A floor-standing laboratory cabinet needs a bottom on which staff keep boxes of badges.

- Four posts, 40 mm square, stand at the corners of a 780 x 1,080 mm rectangle and run up past this part.
- Between them lie four rails, 40 mm wide, with level tops and outer faces flush with the posts. Each has an 8 mm slot along its middle that takes M5 slot nuts anywhere.
- Load: 200 N, spread over the surface. Some sag is acceptable.
- The part is lowered between the posts from above, before the upper rails go on.
- Dry indoor use; boxes are slid in and out, and the surface is wiped clean.
- Ten a year, with no money for special tooling.

The load is light and all four edges are carried, so one flat sheet does, with no folds. It is 1.9 mm 5052 aluminium, laser-cut and powder-coated for wiping.

The sheet covers the full 780 x 1,080 mm. Each corner is notched 41 mm square, which clears the posts by 1 mm.

Over the 700 x 1,000 mm opening, 200 N is 286 Pa. Thin-plate bending (0.0072 q a⁴/D, with D = 45 N m) gives about 11 mm of sag, at a stress of about 18 MPa. Both are upper limits: that formula holds only to a sag of about half the thickness, and 11 mm is nearly six thicknesses. A sheet that sags so far also stretches, which stiffens it. With the stretching counted, the sag is about 3 mm if the screws keep the edges from drawing in, and 4 to 5 mm if the edges slip. The sheet is far from yielding, and I accept the sag instead of adding a cross rail.

Eight 5.5 mm holes lie over the rails' slots, two to a side. They are 366 mm apart at front and back, and 730 mm apart along the sides. The slot nuts slide to meet them, so the frame needs no drilling.

The model, in CadQuery:

```python
"""Shelf."""

import cadquery as cq

CLEAR = {3: 3.4, 4: 4.5, 5: 5.5, 6: 6.6, 8: 9}  # ISO 273 medium
PROFILE = 40
HALF = PROFILE / 2
WIDTH = 780
DEPTH = 1080
SPAN_X, SPAN_Y = WIDTH - 2 * PROFILE, DEPTH - 2 * PROFILE
POST_X, FRONT_Y, MID_Y, REAR_Y = WIDTH / 2 - HALF, HALF, DEPTH / 2, DEPTH - HALF
PANEL_T = 1.9
SHELF_SCREWS = [(x, y) for x in (-183, 183) for y in (FRONT_Y, REAR_Y)] + [(x, y) for x in (-POST_X, POST_X) for y in (175, DEPTH - 175)]

panel = cq.Workplane("XY", origin=(0, MID_Y, 0))
screw_holes = cq.Workplane("XY").pushPoints(SHELF_SCREWS).circle(CLEAR[5] / 2).extrude(PANEL_T)

shelf = (
    panel.rect(WIDTH, SPAN_Y - 2).extrude(PANEL_T)
    .union(cq.Workplane("XY", origin=(0, MID_Y, 0)).rect(SPAN_X - 2, DEPTH).extrude(PANEL_T))
    .cut(screw_holes)
)

result = shelf
```
